In a walking toy's leg, this link runs behind the main lever and keeps the sole level while the leg swings 5.7 degrees each way, about once a second.

- Upper pivot: a fixed 3 mm steel rod at the hip. Lower pivot: a 3 mm steel pin in the foot, 139 mm below.
- The main lever is ABS and has the same 139 mm between pivots. Warmth and damp must not tilt the sole.
- Side stops stand 15.3 mm apart at the hip and 15.6 mm at the foot.
- The lever's flank is never less than 4 mm in front of the link's centre line; a rib in the leg stands 3.8 mm behind it.
- Worst load: the toy's full 7 N on one heel roller, 25 mm behind the ankle. The pivots lie 13 mm apart in the foot, so the link is pressed with 13 N.
- 200,000 a year.

The link must stay as long as its ABS lever, so it is ABS too, injection moulded and parted along its middle.

Compression decides the bar. At 3 x 6.6 mm over 139 mm, a strut with free hinges would buckle at about 17 N, against 13 N of load. The ends are not free, though. Each eye is 14.8 mm wide and keeps the bar upright on its pin, which raises the limit. The wide eyes also fill the space between the side stops, with 0.5 to 0.8 mm of play, so no washers are needed.

The bores narrow from both faces to 3.15 mm in the middle. That lets a core pin leave on each side and still gives a running fit on 3 mm steel. A cone at each mouth leads the pin in. The eyes are about 6 mm across, no wider than the bar, so nothing comes nearer to the lever.

CAD program (build123d, mm):

```python
"""Parallel link."""

import math
from build123d import *

PLAY = 0.2  # running fits
X = Vector(1, 0, 0)
Z = Vector(0, 0, 1)
SIDE = Plane.YZ
SIDES = (1, -1)  # left, right
HIP_Z = 163
ROD_D = 3
HUB_HALF = 7.4
ANKLE_Z = 24
LEVER_T = 3
LINK_W = 6.6
EYE_CHAMFER = 0.5


def contour(outline):
    """A closed wire through corners (u, v) or (u, v, radius)."""
    corners, turns = [Vector(*p[:2]) for p in outline], []
    for k, p in enumerate(corners):
        r = outline[k][2] if len(outline[k]) > 2 else 0
        a, b = (corners[k - 1] - p).normalized(), (corners[(k + 1) % len(corners)] - p).normalized()
        half = math.radians(a.get_angle(b)) / 2
        turns.append((p + a * r / math.tan(half), p + (a + b).normalized() * (r / math.sin(half) - r), p + b * r / math.tan(half)) if r else (p,))
    edges = []
    for turn, following in zip(turns, turns[1:] + turns[:1]):
        edges += [Edge.make_three_point_arc(*turn)] if len(turn) > 1 else []
        edges.append(Edge.make_line(turn[-1], following[0]))
    return Wire(edges)


def shrunk(outline, by, axis=False):
    """The outline moved inward; with axis, an edge on u = 0 stays."""
    corners = [Vector(*p[:2]) for p in outline]
    edges = list(zip(corners, corners[1:] + corners[:1]))
    hand = math.copysign(1, sum(a.cross(b).Z for a, b in edges))
    lines = [(Z.cross(b - a).normalized() * hand, 0 if axis and a.X == b.X == 0 else by) for a, b in edges]
    moved = []
    for k, p in enumerate(corners):
        (m, s), (n, t) = lines[k - 1], lines[k]
        turn = m.cross(n).Z
        u, v = (p.X + (s * n.Y - t * m.Y) / turn, p.Y + (t * m.X - s * n.X) / turn) if abs(turn) > 1e-6 else tuple(p + n * t)[:2]
        radius = outline[k][2] if len(outline[k]) > 2 else 0
        moved.append((round(u, 9), round(v, 9), radius and max(radius - by * math.copysign(1, turn * hand), 0.2)))
    return moved


def spun(plane, profile, inset=0.0, seam=37):
    """The profile (radius, height) revolved about the plane's normal."""
    section = Plane(plane.origin, x_dir=plane.x_dir, z_dir=-plane.y_dir) * Face(contour(shrunk(profile, inset, axis=True) if inset else profile))
    axis = Axis(plane.origin, plane.z_dir)
    return Solid.revolve(section.rotate(axis, seam), 360, axis)


def rod(at, way, length, d, end_d=None):
    plane = Plane(at, z_dir=way)
    plane = Plane(at, x_dir=plane.x_dir * 0.8 + plane.y_dir * 0.6, z_dir=way)
    return Solid.make_cylinder(d / 2, length, plane) if end_d in (None, d) else Solid.make_cone(d / 2, end_d / 2, length, plane)


def bore(at, way, length, d):
    """A cored hole that narrows to d by half a degree a side."""
    return rod(at, way, length, d + length / 52, d)


def cut(*shapes):
    add(list(shapes), mode=Mode.SUBTRACT)


def link_hubs():
    """Eyes on the hip rod and the ankle pin."""
    for z in (HIP_Z, ANKLE_Z):
        add(spun(SIDE.shift_origin((0, 0, z)), [(0, -HUB_HALF), (2.9, -HUB_HALF), (3.1, 0), (2.9, HUB_HALF), (0, HUB_HALF)]))
        cut(*[bore((s * HUB_HALF, 0, z), -X * s, HUB_HALF, ROD_D + PLAY - 0.05) for s in SIDES])
        cut(*[rod((s * HUB_HALF, 0, z), -X * s, 1, ROD_D + PLAY + 2 * EYE_CHAMFER, ROD_D - 1 + PLAY) for s in SIDES])


with BuildPart() as link:
    with BuildSketch(SIDE):
        SlotCenterPoint((0, (HIP_Z + ANKLE_Z) / 2), (0, HIP_Z), LINK_W)
    extrude(amount=LEVER_T / 2, both=True)
    link_hubs()

result = link.part
```
